Cables reach a robot's moving bridge through a plastic cable carrier, which rolls along beside a deck rail. This part holds the carrier's fixed end and supports its lower run.

Datum: the rail's outer face and the centre line of its slot; y runs along the rail from the carrier's fixed bracket.
- The rail is 40 mm high. M5 slot nuts can stand at y = 55, 205 and 355.
- The carrier's centre line runs 67 mm out from the rail. It is 24 mm wide and thick, and bends at 73 mm radius.
- Its brackets are 56 mm wide, with two M4 holes 44 mm apart. The moving one stands on a face 119 mm above the slot line.
- The bend's centre travels to about y = 417.
- From y = 430 on, a cross rail with a bar on top juts out 69 mm from the rail's face. The two stand from 20 mm below the slot line to 40 mm above it.
- A frame beam lies 65 mm below the slot line.
- Carrier and leads weigh under 2 kg. Rain; hands reach in during service. Ten a year.

Two runs bending at 73 mm lie 146 mm apart, so the carrier's foot belongs 146 - 119 = 27 mm below the slot line. That sets the floor, and its underside at 30 mm still clears the frame beam by 35 mm.

One folded strip of 3 mm 5052-H32 forms wall, floor and lip. The inner wall is 46 mm high and lies flat on the rail, with three 5.5 mm holes on the slot line. The floor is 104 mm wide, which puts the carrier's centre at 67 mm with room on both sides. The outer lip is 18 mm high: it keeps the carrier from wandering off but leaves it visible and easy to lift out.

The tray runs from y = -35 to 405, so the lower run is carried for all but its last 12 mm. The bracket's M4 screws pass through the floor to nuts below. The sheet is laser-cut, folded and drilled, its long edges are broken for hands, and it is anodised against the wet.

The carrier does not clear a cross rail and bar that jut out 69 mm. Its bend reaches 73 + 12 = 85 mm past the bend's centre, to y = 502, and its inner side runs 67 - 12 = 55 mm out, so it strikes their ends by up to 69 - 55 = 14 mm over about the last 130 mm of the bridge's stroke. No shape of the tray cures that, so the deck's designer is asked to have both sawn 30 mm shorter at this end before the carrier is fitted. They then jut out 39 mm, which leaves 55 - 39 = 16 mm beside it. The tray itself ends 430 - 405 = 25 mm before them.

CAD program (OpenSCAD, mm):

```openscad
/*
Carrier tray.

x = 0 is the rail's outer face. z = 0 is the floor's underside, 30 below the slot line.
y is counted from the machine's middle, so the carrier's fixed bracket is at y = 145.
*/

$fn = 96;

eps = 0.01;
EAST = [0, 90, 0];
UP = [0, 0, 0];
CLEAR_4 = 4.5;
CLEAR_5 = 5.5;
BEND_R = 5;  // inside, in aluminium sheet of 3 and 4
DECK_X = -40;  // the deck lies left of the frame's middle
PROFILE = 40;
RAIL_Z = 1105;
GAUGE = 1250;  // between the Y slides
STROKE_Y = 600;  // what the controller uses
Y_FRONT_END = -155;
TROUGH_H = 18;
CARRIER_BOLTS = 22;
TRAY_SPAN = [110, 550];
TRAY_W = 104;
TRAY_H = 46;
TRAY_T = 3;
TRAY_Z = 1075;
TRAY_SCREWS_Y = [200, 350, 500];
Y_CARRIER_X = 692;

TRAY_X = DECK_X + GAUGE / 2 + PROFILE;
Y_CARRIER_FOOT = Y_FRONT_END + STROKE_Y / 2;

module bore(spots, way, d, depth) {
    for (spot = spots)
        translate(spot)
            rotate(way)
                translate([0, 0, -eps])
                    cylinder(d = d, h = depth + 2 * eps);
}

// A channel's outline, with its lower corners rounded.
module channel(inset, r, top) {
    hull() {
        for (x = [inset + r, TRAY_W - inset - r])
            translate([x, inset + r])
                circle(r);
        translate([inset, inset + r])
            square([TRAY_W - 2 * inset, top - inset - r]);
    }
}

// Section of the folded sheet.
module folded() {
    difference() {
        channel(0, BEND_R + TRAY_T, TRAY_H);
        channel(TRAY_T, BEND_R, TRAY_H + eps);
        // the low wall
        translate([TRAY_W / 2, TROUGH_H])
            square([TRAY_W, TRAY_H]);
    }
}

module carrier_tray() {
    start = TRAY_SPAN[0];
    end = TRAY_SPAN[1];
    difference() {
        translate([0, end, 0])
            rotate([90, 0, 0])
                linear_extrude(height = end - start)
                    folded();
        bore([for (y = TRAY_SCREWS_Y) [0, y, RAIL_Z - TRAY_Z]], EAST, CLEAR_5, TRAY_T);
        bore([for (x = [-CARRIER_BOLTS, CARRIER_BOLTS]) [Y_CARRIER_X - TRAY_X + x, Y_CARRIER_FOOT, 0]],
             UP, CLEAR_4, TRAY_T);
    }
}

carrier_tray();
```
